The rear half of a robot figure's torso must keep rain off the electronics and come off straight backward with the head in place, as must the front half forward. Datum is the spine's rear face at the torso's floor. The spine, 40 mm square, has M6 threads in that face 36, 68 and 173 mm up. Four cables pass the floor beside it, 38 and 52 mm to each side of its middle, in a foam plug of 148 by 68 mm round the spine. The halves meet 32 mm ahead of the datum, where a 40 mm square shoulder bar crosses 224 mm up, tilted 35°. The neck's collar, 190 mm in diameter, is centred 60 mm ahead and starts 260 mm up. The front half has bored bosses 165, 190 and 240 mm to each side, at 33, 138 and 293 mm up. The arms begin 287 mm from the middle. Visitors may push it with 300 N. Twenty a year.

The seam lies 28 mm behind the neck's centre. Cut straight, the front half would have to draw a 190 mm collar through a gap of 186 mm. So between 103 mm to each side this half steps forward to the neck's middle, and each half then holds only half the collar.

It is a 3 mm PA12 shell, printed and painted: double curves, deep bosses and the step would need a costly mould for 20 pieces. It is 572 mm wide over the shoulders.

Three bosses reach the spine. Each has a 4 mm seat in a 13 mm well for an M6 screw and washer, so a push goes into the steel. Six seam bosses carry 8.5 mm spigots and 5.5 mm holes for 4.2 mm screws, loose enough for the size error of printed halves.

An inner flange widens the seam's face to 9 mm up the flanks and over the shoulders, a bed for soft sealant. Beside the step and across the floor there is no flange: there the sealant has only the bare wall, and at each side of the step it must also fill a 0.5 mm gap. Round the shoulder bar 2.5 mm are left for a foam seal.

The part in build123d (millimetres):

```python
"""Torso back. The robot faces -y, and z is the height over the ground; the brief's datum lies at (0, 150, 912)."""

import math
from bisect import bisect
from functools import cache
from itertools import accumulate
from build123d import *

WALL, THIN = 3, 2.5  # formed and large printed shells; small printed shells
HIP = (130, 792)
TORSO_LOW, TORSO_MID, BARREL, BARREL_R, BARREL_X = 912, 84, (92, 1157), 92, (192, 286)
ARMPIT = [(BARREL_X[0], 44), (212, 30), (226, 15), (242, 4), (260, 0)]  # x, and how far a shoulder's barrel sags there to blend into the flank
TORSO_ROWS = [  # z, half width, front, back, fullness
    (TORSO_LOW, 186, -48, 192, 4.5), (950, 209, -52, 200, 4.5), (1020, 223, -46, 207, 4.5), (1090, 230, -39, 208, 4.5),
    (1135, 232, -33, 204, 4.5), (1170, 230, -24, 194, 4.5), (1200, 226, -2, 174, 4.5), (1224, 221, 27, 146, 4.5), (1238, 216, 56, 116, 4.5), (1243, 210, 76, 94, 4.5)]
SOUND_Y = 46
SOUND_SLOT = (26, 3)
SCREEN_AT, SCREEN_LEAN, FRAME_SIZE, FRAME_DROP = (-60, 1060), 6, (390, 250), 16  # the frame's middle lies below the screen's
NECK_Y = 90
HEAD_Z = 1374
COLLAR_R = 95
COLLAR_LOW = 1172
COLLAR_TOP = 1257.5
ARM_ROOT, ARM_FALL, ARM_T = (108, 1157), 35, 48  # the arms' top plane passes through (y, z) and falls toward the front
SHOULDER = (356, -4)
PLATE = 4.76
CLEAR = {3: 3.4, 4: 4.5, 5: 5.5, 6: 6.6, 8: 9, 10: 10.5}  # clearance holes
FIGURE_TUBE = (40, 40, 2, 4)
BOSS = 13
BOSS_DEEP = 18
SEAT = 4
PILOT = 3.3
SPIGOT = 8.5
SEAM_HOLE, SEAM_WELL, SPIGOT_PLAY, STEP_GAP = 5.5, 9.5, 1.5, 0.5  # for a seam screw's shank and head, round its spigot, and beside the torso's step: two sintered halves differ by up to 1.2
WASHER_WELL = 13
SPINE_BOLTS = (948, 980, 1085)
VESA = 75
SCREEN_CASE = (360, 192, 36)
SCREEN_SUNK = 6.4
CLAMP_SPAN = 206
WELL_GAP = 2
BAR_PLAY = 2.5
WAIST_WINDOW = (140, 60)
SEAM_FLANGE = (9, 3)
SPEAKER_AT, SPEAKER_PITCH, SPEAKER_CONE, MIC_AT, MIC_D = (176, 65, 1194), 42, 44, (143, -114), 9.7
SPEAKER_GASKET, GASKET_GAP, GASKET_STOP = (54, 3), 2, 6  # foam: side, thick; bosses of this height and diameter round the screws limit its squeeze to a third
DUCT_W, DUCT_DEEP, DUCT_FLOOR, DRAIN_D, DRAIN_X, DRAIN_LEAN = 46, 8, (1170, 1164), 6, 190, 32  # the sound duct before each speaker; its floor at the inner and the outer side
sin, cos, tan = (lambda degrees, f=f: f(math.radians(degrees)) for f in (math.sin, math.cos, math.tan))
SIDES = (1, -1)
ARM_PLANE = Plane((0, *ARM_ROOT), (1, 0, 0), (0, -sin(ARM_FALL), cos(ARM_FALL)))
SCREEN_PLANE = Plane((0, *SCREEN_AT), (1, 0, 0), (0, -cos(SCREEN_LEAN), sin(SCREEN_LEAN)))
FIGURE_HALF = FIGURE_TUBE[0] / 2
CORE_TOP = PLATE - ARM_T  # the arm core's upper face, in the arms' plane
SHOULDER_BAR = ARM_PLANE * Pos(0, SHOULDER[1], CORE_TOP + FIGURE_HALF)
TORSO_SEAM = SHOULDER_BAR.position.Y
SCREEN_BACK = SCREEN_PLANE * Pos(0, 0, -SCREEN_SUNK - SCREEN_CASE[2])


def outline(points, radii=0, inset=0):
    """A polygon with its sides moved in by inset and its corners rounded; the radii are those before the inset."""
    corners = [Vector(*p) for p in points]
    way = 1 if sum(a.cross(b).Z for a, b in zip(corners, corners[1:] + corners[:1])) > 0 else -1
    moved, rounds = [], []
    for k, corner in enumerate(corners):
        into, out = (corner - corners[k - 1]).normalized(), (corners[(k + 1) % len(corners)] - corner).normalized()
        normal = Vector(-into.Y - out.Y, into.X + out.X) * way
        moved.append(corner + normal * (inset / (1 + into.dot(out))))
        radius = radii[k] if isinstance(radii, (list, tuple)) else radii
        rounds.append(radius and radius - inset * way * math.copysign(1, into.cross(out).Z))
    with BuildSketch() as sketch:
        Polygon(*moved[::way], align=None)
        for corner, radius in zip(moved, rounds):
            if radius > 0:
                fillet(sketch.vertices().sort_by_distance(corner)[0], radius)
    return sketch.sketch


def section(z, half, front, back, fullness):
    """A level outline between an ellipse (fullness 2) and a box."""
    mid, edges = min(max(TORSO_MID, front + 4), back - 4), []
    for deep in (front - mid, back - mid):
        turns = [k * math.pi / 400 for k in range(401)]
        fine = [Vector(half * math.copysign(abs(math.cos(t)) ** (2 / fullness), math.cos(t)), mid + deep * round(math.sin(t), 9) ** (2 / fullness), z) for t in turns]
        run = [0, *accumulate((b - a).length for a, b in zip(fine, fine[1:]))]
        spots = [(bisect(run, s := run[-1] * k / 16) - 1, s) for k in range(1, 16)]
        points = [fine[0], *(fine[i] + (fine[i + 1] - fine[i]) * ((s - run[i]) / (run[i + 1] - run[i])) for i, s in spots), fine[-1]]
        edges.append(Edge.make_spline(points, [Vector(0, way * math.copysign(min(run[-1] / 16, 1.5 * abs(deep)), deep), 0) for way in SIDES], parameters=list(range(17)), scale=False))
    return Wire(edges)


def flowing(rows, inset=0, count=16):
    """A smooth solid through level sections, taken at even steps on curves that never overshoot the rows."""
    if inset:
        slope = lambda k, i: (rows[min(k + 1, len(rows) - 1)][i] - rows[max(k - 1, 0)][i]) / (rows[min(k + 1, len(rows) - 1)][0] - rows[max(k - 1, 0)][0])
        rows = [(r[0], *(r[i] + way * inset * math.hypot(1, slope(k, i)) for i, way in ((1, -1), (2, 1), (3, -1))), r[4]) for k, r in enumerate(rows)]
    steps = [math.hypot(b[0] - a[0], max(abs(v - u) for u, v in zip(a[1:4], b[1:4]))) for a, b in zip(rows, rows[1:])]
    rates = [[(v - u) / h for u, v in zip(a, b)] for a, b, h in zip(rows, rows[1:], steps)]
    slopes = [rates[0], *([2 * p * q / (p + q) if p * q > 0 else 0 for p, q in zip(a, b)] for a, b in zip(rates, rates[1:])), rates[-1]]
    sections = []
    for i in range(count):
        s, k = i * sum(steps) / (count - 1), 0
        while k < len(steps) - 1 and s > steps[k]:
            s, k = s - steps[k], k + 1
        t, h = s / steps[k], steps[k]
        sections.append(section(*((1 + 2 * t) * (1 - t) ** 2 * a + t * (1 - t) ** 2 * h * p + t * t * (3 - 2 * t) * b + t * t * (t - 1) * h * q for a, b, p, q in zip(rows[k], rows[k + 1], slopes[k], slopes[k + 1]))))
    return Solid.make_loft(sections)


def block(x, y, z, mode=Mode.ADD):
    """A box between two x, two y and two z, in the part being built."""
    with Locations((sum(x) / 2, sum(y) / 2, sum(z) / 2)):
        return Box(abs(x[1] - x[0]), abs(y[1] - y[0]), abs(z[1] - z[0]), mode=mode)


def at(point, axis=(0, 0, 1), x=None):
    """The place whose z points along axis."""
    return Location(Plane(point, x_dir=x, z_dir=axis))


def pins(places, d, start, end, mode=Mode.ADD):
    """Round bosses from start to end along each place's z, in the part being built."""
    with Locations(*[place * Pos(0, 0, (start + end) / 2) for place in places]):
        return Cylinder(d / 2, abs(end - start), mode=mode)


def holes(places, d, start, end):
    return pins(places, d, start, end, Mode.SUBTRACT)


def grid(dx, dy, z=0):
    return [Pos(s * dx / 2, t * dy / 2, z) for s in SIDES for t in SIDES]


def pairs(points, z=0):
    """Each (x, y) on the right and on the left."""
    return [Pos(s * x, y, z) for x, y in points for s in SIDES]


def each(outer, inner):
    return [a * b for a in outer for b in inner]


def seam_bosses(places, reach, deep=BOSS_DEEP, rib=70):
    """Leaves a boss standing in the room being built, for each screw across a seam, with a rib along its x to the wall."""
    holes(places, BOSS, -deep, reach)
    if rib:
        with Locations(*[place * Pos(rib / 2, 0, 0) for place in places]):
            Box(rib, WALL, 2 * deep - 4, mode=Mode.SUBTRACT)


def screw_ways(places, seat=SEAT, deep=BOSS_DEEP - 3):
    """Counterbore, clearance hole and pilot for thread-forming screws whose heads lie seat above each place."""
    holes(places, SEAM_WELL, seat, 200)
    holes(places, SEAM_HOLE, 0, seat)
    holes(places, PILOT, -deep, 0)


def spigots(screws, side):
    """The side of the screws' heads (1) has spigots, and the other their sockets."""
    if side > 0:
        pins(screws, SPIGOT, -1.5, 0)
        holes(screws, SEAM_HOLE, -2, 1)
    else:
        holes(screws, SPIGOT + SPIGOT_PLAY, -2, 0)


def other_hand(part):
    with BuildPart() as mirrored:
        mirror(part, Plane.YZ)
    return mirrored.part


def screen_frame(inset):
    wide, high = FRAME_SIZE[0] / 2, FRAME_SIZE[1] / 2
    corners = [(-wide, -high - FRAME_DROP), (wide, -high - FRAME_DROP), (wide, high - FRAME_DROP), (-wide, high - FRAME_DROP)]
    with BuildPart() as body:
        extrude(SCREEN_PLANE.offset(-inset) * outline(corners, [62, 62, 14, 14], inset), -60)
        fillet(body.faces().sort_by(Axis.Y)[0].edges(), 6 - inset)
    return body.part


def shoulder_body(inset):
    """The right shoulder's barrel, whose underside blends into the flank."""
    radius = BARREL_R - inset
    with BuildPart() as body:
        for x, sag in ARMPIT:
            with BuildSketch(Plane.YZ.offset(x + inset * (x == BARREL_X[0]))):
                with BuildLine():
                    CenterArc(BARREL, radius, 0, 180)
                    EllipticalCenterArc(BARREL, radius, radius + sag * (1 - inset / 40), start_angle=180, arc_size=180)
                make_face()
        loft()
        extrude(body.faces().sort_by(Axis.X)[-1], BARREL_X[1] - inset - ARMPIT[-1][0])
        for end in (0, -1):
            fillet(body.faces().sort_by(Axis.X)[end].edges(), (12, 16)[end] - inset)
    return body.part


@cache
def trunk_body(inset=0):
    rows = TORSO_ROWS if not inset else [(TORSO_LOW + inset, *TORSO_ROWS[0][1:]), *TORSO_ROWS[1:-1]]
    with BuildPart() as body:
        add(flowing(rows, inset))
        add([shoulder_body(inset), other_hand(shoulder_body(inset))])
    return body.part


@cache
def torso_body(inset=0):
    with BuildPart() as body:
        add(trunk_body(inset))
        add(screen_frame(inset))
    return body.part


def bar_window(play):
    """The shoulder bar's outline, across the robot."""
    with BuildSketch(Plane(SHOULDER_BAR * Rot(0, 90, 0))) as window:
        RectangleRounded(FIGURE_TUBE[0] + 2 * play, FIGURE_TUBE[1] + 2 * play, FIGURE_TUBE[3])
    return window.sketch


VESA_HOLES, CLAMP_SEATS = (each([SCREEN_BACK], grid(VESA, span)) for span in (VESA, CLAMP_SPAN))  # VESA 75; bosses in the chest
TORSO_SCREWS = [at((s * x, TORSO_SEAM, z), (0, 1, 0), way or (s, 0, 0)) for x, z, way in ((165, 945, None), (190, 1050, None), (240, 1205, (0, 0, 1))) for s in SIDES]
TORSO_SEATS = [at((0, HIP[0] + FIGURE_HALF, z), (0, 1, 0)) for z in SPINE_BOLTS]
SPEAKERS = [at((s * SPEAKER_AT[0], *SPEAKER_AT[1:]), (0, -1, 0), (1, 0, 0)) for s in SIDES]  # they face forward
SPEAKER_SCREWS = grid(SPEAKER_PITCH, SPEAKER_PITCH)
BAFFLE_Y = SPEAKER_AT[1] - GASKET_GAP - WALL
DRAINS = [at((s * DRAIN_X, BAFFLE_Y - DUCT_DEEP / 2, DUCT_FLOOR[1]), (s * sin(DRAIN_LEAN), 0, -cos(DRAIN_LEAN))) for s in SIDES]
MICROPHONES = each([SCREEN_PLANE.location], pairs([MIC_AT], -WALL))
WELL_R, WELL_LOW = COLLAR_R + WELL_GAP, COLLAR_LOW - 1  # the wall round the collar


def sound_ducts():
    """Each is a wet room under a shoulder's slots, with a speaker upright in its back wall. Rain and dust fall past the cone to a floor that slopes to the drain."""
    mouth, throat, low = SOUND_Y - SOUND_SLOT[0] / 2 - 1, BAFFLE_Y - DUCT_DEEP, DUCT_FLOOR[1] - 1
    side = [(BAFFLE_Y, low), (BAFFLE_Y, COLLAR_TOP), (mouth, COLLAR_TOP), (mouth, SPEAKER_AT[2] + 20), (throat, SPEAKER_AT[2] - 10), (throat, low)]
    inner, outer = (SPEAKER_AT[0] - s * DUCT_W / 2 for s in SIDES)
    front = [(inner, DUCT_FLOOR[0]), (DRAIN_X, DUCT_FLOOR[1]), (outer, DUCT_FLOOR[1] + 1.5), (outer, COLLAR_TOP), (inner, COLLAR_TOP)]
    with BuildPart() as duct:
        extrude(Plane.YZ * outline(side), BARREL_X[1], both=True)
        extrude(Plane.XZ * outline(front), BAFFLE_Y + 1, both=True, mode=Mode.INTERSECT)
    with BuildPart() as walls:
        extrude(Plane.YZ.offset(SPEAKER_AT[0]) * outline(side, 0, -WALL), SPEAKER_GASKET[0] / 2 + 1, both=True)
        pins(DRAINS[:1], DRAIN_D + 2 * THIN, 0, 140)
        add(duct.part, mode=Mode.SUBTRACT)
        pins(each(SPEAKERS[:1], SPEAKER_SCREWS), GASKET_STOP, 0, 11)
        holes(SPEAKERS[:1], SPEAKER_CONE, 0, GASKET_GAP + WALL)
        mirror(about=Plane.YZ)
    return walls.part


@cache
def torso_shell():
    with BuildPart() as flange:  # the seam's faces are bedded in a sealant that stays soft
        block((-BARREL_X[1], BARREL_X[1]), [TORSO_SEAM + s * SEAM_FLANGE[1] for s in SIDES], (TORSO_LOW + SEAM_FLANGE[0], COLLAR_TOP))
        add(trunk_body(SEAM_FLANGE[0]), mode=Mode.SUBTRACT)
    with BuildPart() as room:
        add(torso_body(WALL))
        add(flange.part, mode=Mode.SUBTRACT)
        holes([Pos(0, NECK_Y)], 2 * (WELL_R + WALL + 1), WELL_LOW, COLLAR_TOP)
        seam_bosses(TORSO_SCREWS, 110)
        holes(TORSO_SEATS, WASHER_WELL + 2 * WALL, 0, 80)
        add(sound_ducts(), mode=Mode.SUBTRACT)
        holes(MICROPHONES, MIC_D + 4, -5, 1)
        holes(CLAMP_SEATS, BOSS - 2, 0, SCREEN_CASE[2] + SCREEN_SUNK)
    with BuildPart() as shell:
        add(torso_body())
        add(room.part, mode=Mode.SUBTRACT)
        with BuildSketch(Plane.XY.offset(TORSO_LOW)):  # for the spine and the cables
            with Locations((0, HIP[0])):
                RectangleRounded(*WAIST_WINDOW, 10)
        extrude(amount=2 * WALL, both=True, mode=Mode.SUBTRACT)
        holes([Pos(0, NECK_Y)], 2 * WELL_R, WELL_LOW, COLLAR_TOP)
        extrude(bar_window(BAR_PLAY), BARREL_X[1] + 1, both=True, mode=Mode.SUBTRACT)
        screw_ways(TORSO_SCREWS)
    return shell.part


def torso_half(side):
    """Beside the collar the seam steps forward to its middle, so that either half draws off with the head in place. The seam's sealant fills the gaps beside the step."""
    gap = STEP_GAP * (side < 0)
    with BuildPart() as rear:
        block((-2 * BARREL_X[1], 2 * BARREL_X[1]), (TORSO_SEAM, 2 * BARREL_X[1]), (HIP[1], HEAD_Z))
        block([s * (WELL_R + 2 * WALL + gap) for s in SIDES], (NECK_Y, TORSO_SEAM), (WELL_LOW - WALL, HEAD_Z))
    with BuildPart() as half:
        add(torso_shell())
        add(rear.part, mode=Mode.INTERSECT if side > 0 else Mode.SUBTRACT)
        spigots(TORSO_SCREWS, side)
    return half.part


with BuildPart() as back:
    add(torso_half(1))
    holes(TORSO_SEATS, WASHER_WELL, SEAT, 100)
    holes(TORSO_SEATS, CLEAR[6], 0, SEAT)

result = back.part
```
